An optical cable, 3.0 across with a 0.4 jacket, has eight loose 0.25 mm fibres in aramid yarn. This part ties the yarn and jacket to a plug's two-part housing, taking 90 N of pull and any twist, while the fibres slide freely through it. With y from the front of the housing's seat, the seat is 7.3 wide, 5.8 high and 1.8 long. Behind it a wall, split along the cable's axis, has a 4.1 mm hole and ends at y 3.3; a 7.2 mm chamber follows, then from y 8.4 a 5.8 mm hole to the housing's rear face at y 9.6. A soft metal ring will be crimped from outside over yarn and jacket. The yearly need is 200,000, for dry indoor use.

Because the housing splits along the cable's axis, the anchor can have a head wider than its hole and simply be laid in. The head is a 7 x 5.6 block, 1.6 thick; being rectangular, it also stops twist.

Behind a 4 mm neck comes a 3.6 mm barrel with three grooves, 0.15 deep, into which the ring presses the yarn. At a groove the section is about 5.4 mm², so 90 N gives 17 MPa, little for zinc. A thinner stem, 2.5 across and 4.3 long, goes under the jacket and backs it against the crimp.

The bore narrows from about 2 mm to 1.2, which still passes eight fibres in two rows of four, 1.04 across. Both mouths are flared so that no edge cuts a fibre. It is die cast, parted along its axis, with two tapered pins meeting in the bore, then plated with nickel over copper.

CAD program (OpenSCAD, mm):

```openscad
// Cable anchor, along the y axis. The front of the housing's seat, the brief's y 0, is at y 62.4 here.

$fn = 96;

core_draft = 1.5;
play = 0.1;
head_y = 62.5;
head_w = 7;
head_h = 5.6;
head_l = 1.6;
head_r = 0.5;
neck_d = 4;
barrel_y = 65.8;
barrel_d = 3.6;
barrel_end = 71.5;
bore_d = 2;
groove_ys = [67, 68.5, 70];
stem_d = 2.5;
stem_y = 72.2;
stem_end = 76.5;
stem_bore = 1.2;
eps = 0.01;

// A solid of revolution about the Y axis from points [radius, y].
module turned(points) {
    rotate([-90, 0, 0])
        rotate_extrude()
            polygon(points);
}

bore = [
    [0, head_y - eps],
    [bore_d / 2 + 0.4, head_y - eps],
    [bore_d / 2 + 0.4, head_y],
    [bore_d / 2 + 0.1, head_y + 0.4],
    [bore_d / 2 - 0.1, barrel_end - 0.8],
    [stem_bore / 2, stem_y],
    [stem_bore / 2 + 0.04, stem_end - 0.2],
    [stem_bore / 2 + 0.2, stem_end],
    [stem_bore / 2 + 0.2, stem_end + eps],
    [0, stem_end + eps]
];
grooves = [
    for (y = groove_ys, p = [[0, -0.4], [0.15, -0.2], [0.15, 0.2], [0, 0.4]])
        [barrel_d / 2 - p[0], y + p[1]]
];

r = barrel_d / 2;

// The head narrows from its middle plane towards both flat sides
module head() {
    translate([0, head_y + head_l / 2, 0])
        hull()
            for (side = [0, 1], x = [-1, 1], y = [-1, 1])
                mirror([0, 0, side])
                    translate([x * (head_w / 2 - head_r), y * (head_l / 2 - head_r), 0])
                        cylinder(h = head_h / 2, r1 = head_r, r2 = head_r - head_h / 2 * tan(core_draft));
}

difference() {
    union() {
        turned([
            [0, head_y + 1],
            [neck_d / 2, head_y + 1],
            [neck_d / 2, barrel_y],
            [r, barrel_y + 0.1],
            each grooves,
            [r, barrel_end],
            [stem_d / 2, stem_y],
            [stem_d / 2, stem_end - 0.2],
            [stem_d / 2 - play, stem_end],
            [0, stem_end]
        ]);
        head();
    }
    turned(bore);
}
```
